A humanoid's head has a dark visor in front and a rear shell; this part is the band between them, 100 a year. The datum is the axis about which the head tilts, with y to the back.

The visor, 2.3 mm thick, is bonded on at y = -48, and the rear shell meets the band at y = 14. The head is 136 mm wide at its widest, 42 mm above the axis; its crown is at 132 mm and its chin at -59. The surface has to run on smoothly from piece to piece and look glossy.

Inside stands a metal plate with its front face at y = -28. M3 screws come through it from behind at x = ±28, z = 70. A camera 60 mm wide looks out at z = 50; its case reaches from y = -58 to -83.

The head nods 35 degrees, about an axis 48 mm below the datum, and tilts 25 degrees each way over a fixed neck cover, 84 mm wide, that rises to 18 mm below the axis.

The band continues a free-form head on both sides, so its skin follows the same surface, 2.5 mm thick, and is printed in black resin and polished. For 100 a year a mould with undercut lugs would not pay.

It runs from y = -47.9 to 13.85. That leaves a 0.1 mm bond line to the visor and a fine, even seam to the rear shell.

A lug 10 mm high and deep grows inward from each temple to the plate's screws. Each takes a threaded insert 6 mm long, bonded in, since this resin doesn't melt round a hot one. The lugs end at y = -38, 20 mm behind the camera's case, so they stay out of its sight. No screw shows from the front.

Underneath, the opening flares from 108 mm width just above the axis to 120 mm just below it, and wider still toward the chin. This gives the neck cover room when the head nods and tilts at once.

The opening reaches forward to y = -46, so under the chin only a strip 1.9 mm wide and 2.5 mm thick is left, about 60 mm long. Alone it would be too weak to polish: 10 N sideways at its middle, as when the polishing wheel drags at its edge, gives 10 x 60 / 8 = 75 N mm on 1.5 mm³, or 50 MPa, close to where such resin breaks. The neck cover needs the room behind the strip when the head nods, so it is stiffened upward instead: a web stands on it inside the head, up to z = -46. At the middle the two together are 12 mm high and 1.9 mm thick, which makes 7.2 mm³ and brings the stress down to about 10 MPa.

The model, in CadQuery:

```python
"""Visor frame. The frame round the visor (way 1) or the skull. The axis about which the head tilts lies along y, at z = 1468."""

import math
import cadquery as cq

HEIGHT = 1600
NECK_PITCH_Z = 1420
NECK_ROLL_Z = 1468
WALL = 2.5
HEAD_ROWS = [(1409, -46, 46, -88, 22, 2.1, -36), (1452, -55, 55, -92, 47, 2.1, -24), (1474, -63, 63, -95, 67, 2.2, -13), (1510, -68, 68, -97, 78, 2.2, -8),
             (1545, -65, 65, -92, 76, 2.2, -8), (HEIGHT, -58, 58, -82, 68, 2.2, -8)]
HEAD_ENDS = dict(start=27, end=36)
BOND = 0.05
CLEARANCE = 3.4  # ISO 273, M3
INSERT_D, INSERT_LENGTH = 4, 6
BOSS_D = 10  # screw bosses of the shells
SEAT = 8 + 9.5 + 2.5  # where a link's ring bears: behind the module's bearing, cup and screws
NECK_RING = 8
BRACKET_T = 4
HEAD_OPENING = [(NECK_PITCH_Z - 15, 140, 46), (NECK_ROLL_Z - 14, 60, 46), (NECK_ROLL_Z + 8, 54, 44)]  # height, half width and half depth; it flares for the head's roll
HEAD_SCREWS, HEAD_SEAM, VISOR_SEAM = [(-28, 1538), (28, 1538)], 14, -48
CHIN_WEB = (-45, 1422)  # y of its back, and height of its top
UPRIGHT = cq.Plane((0, 0, 0), (0, 0, 1), (0, 1, 0))  # rows run up z; "above" is the back
NECK_FACE = -NECK_RING / 2 - SEAT
SEAM = 0.15  # each half stands back so far


def section(x, y0, y1, z0, z1, n, mid):
    """The outline across X at x: y0 to y1 wide at height mid, z0 to z1 high. n: 2 an ellipse, 3 full, 6 nearly square."""
    y, half, edges = (y0 + y1) / 2, (y1 - y0) / 2, []
    for high in (z1 - mid, z0 - mid):
        turns = [k * math.pi / 400 for k in range(401)]
        rise = [abs(math.sin(t)) ** (2 / n) if 0 < k < 400 else 0 for k, t in enumerate(turns)]
        fine = [complex(y + half * math.copysign(abs(math.cos(t)) ** (2 / n), math.cos(t)), mid + high * r) for t, r in zip(turns, rise)]
        run = [0]
        for a, b in zip(fine, fine[1:]):
            run.append(run[-1] + abs(b - a))
        flat = [fine[0]]
        for k in range(1, 12):
            s = run[-1] * k / 12
            i = sum(r <= s for r in run) - 1
            flat.append(fine[i] + (fine[i + 1] - fine[i]) * ((s - run[i]) / (run[i + 1] - run[i])))
        flat.append(fine[-1])
        points = [cq.Vector(x, p.real, p.imag) for p in flat]
        ways = [cq.Vector(0, 0, way * math.copysign(run[-1] / 12, high)) for way in (1, -1)]
        edges.append(cq.Edge.makeSpline(points, tangents=ways, parameters=list(range(13)), scale=False))
    return cq.Wire.assembleEdges(edges)


def rounded(s, depth):
    """Rows that close the end s over depth with a dome."""
    x, y0, y1, z0, z1, n, mid = s
    y, out = (y0 + y1) / 2, []
    for f in (0.12, 0.2, 0.3, 0.4, 0.5, 0.6, 0.7, 0.8, 0.87, 0.93, 0.97, 0.99, 1):
        out.append((x + depth * (1 - math.sqrt(1 - f * f)), y + (y0 - y) * f, y + (y1 - y) * f, mid + (z0 - mid) * f, mid + (z1 - mid) * f, n, mid))
    return out


def even(rows):
    """Rows at even steps, on curves that pass through the given ones and never overshoot them: a loft through uneven sections bulges."""
    steps = [math.hypot(b[0] - a[0], max(abs(v - u) for u, v in zip(a[1:5], b[1:5]))) for a, b in zip(rows, rows[1:])]
    rates = [[(v - u) / h for u, v in zip(a, b)] for a, b, h in zip(rows, rows[1:], steps)]
    slopes = [rates[0], *([2 * p * q / (p + q) if p * q > 0 else 0 for p, q in zip(a, b)] for a, b in zip(rates, rates[1:])), rates[-1]]
    out, count = [], min(max(round(sum(steps) / 15), 20), 40)
    for i in range(count):
        s, k = i * sum(steps) / (count - 1), 0
        while k < len(steps) - 1 and s > steps[k]:
            s, k = s - steps[k], k + 1
        t, h = s / steps[k], steps[k]
        out.append([(1 + 2 * t) * (1 - t) ** 2 * a + t * (1 - t) ** 2 * h * p + t * t * (3 - 2 * t) * b + t * t * (t - 1) * h * q
                    for a, b, p, q in zip(rows[k], rows[k + 1], slopes[k], slopes[k + 1])])
    return out


def laid(rows, wall, start, end):
    def slope(k, i):
        a, b = rows[max(k - 1, 0)], rows[min(k + 1, len(rows) - 1)]
        return (b[i] - a[i]) / (b[0] - a[0])

    inner = [(r[0], *(r[i] + wall * math.hypot(1, slope(k, i)) * (1 if i % 2 else -1) for i in range(1, 5)), *r[5:]) for k, r in enumerate(rows)]
    first, last = inner[0], inner[-1]
    bottom = rounded((first[0] + wall, *first[1:]), start - wall)
    top = rounded((last[0] - wall, *last[1:]), wall - end)
    return even(bottom + inner[1:-1] + top[::-1])


def body(rows, wall, start, end):
    """A smooth solid through rows (x, y0, y1, z0, z1, n, mid), set upright.
    start, end: the depth of the dome that closes that end inside the first or last x; the next row lies further in than depth.
    With wall: the room inside."""
    solid = cq.Solid.makeLoft([section(*r) for r in laid(rows, wall, start, end)])
    return cq.Workplane(obj=solid.moved(UPRIGHT.location))


def front(y):
    """The sketch plane (x, z) at that y; it extrudes toward the front."""
    return cq.Workplane("XZ", origin=(0, y, 0))


# the hollow skin, and the body to the middle of its wall, at which bosses end
shell = body(HEAD_ROWS, 0, **HEAD_ENDS).cut(body(HEAD_ROWS, WALL, **HEAD_ENDS))
within = body(HEAD_ROWS, WALL / 2, **HEAD_ENDS)

# a web stiffens the narrow strip under the chin; the opening trims its back
web = front(CHIN_WEB[0]).center(0, CHIN_WEB[1] - 10).rect(100, 20).extrude(CHIN_WEB[0] - VISOR_SEAM).intersect(within)

# the frame lies between the seams to the skull and to the visor
back, ahead = HEAD_SEAM - SEAM, VISOR_SEAM + 2 * BOND
slab = front(back).center(0, 1500).rect(200, 300).extrude(back - ahead)
shell = shell.union(web).intersect(slab)

# a lug from each temple, out of the camera's sight
lug_face = front(NECK_FACE - BRACKET_T)
reach = 2 * abs(HEAD_SCREWS[0][0])
lugs = lug_face.pushPoints([(2 * x, z) for x, z in HEAD_SCREWS]).slot2D(reach + BOSS_D, BOSS_D).extrude(BOSS_D).intersect(within)
inserts = lug_face.pushPoints(HEAD_SCREWS).circle((INSERT_D + 0.1) / 2).extrude(INSERT_LENGTH)
screws = lug_face.pushPoints(HEAD_SCREWS).circle(CLEARANCE / 2).extrude(BOSS_D)
shell = shell.union(lugs).cut(inserts).cut(screws)

opening = cq.Workplane("XY")
for z, wide, deep in HEAD_OPENING:
    opening = opening.copyWorkplane(cq.Workplane("XY", origin=(0, 0, z))).ellipse(wide, deep)
opening = opening.loft(ruled=True)

result = shell.cut(opening)
```
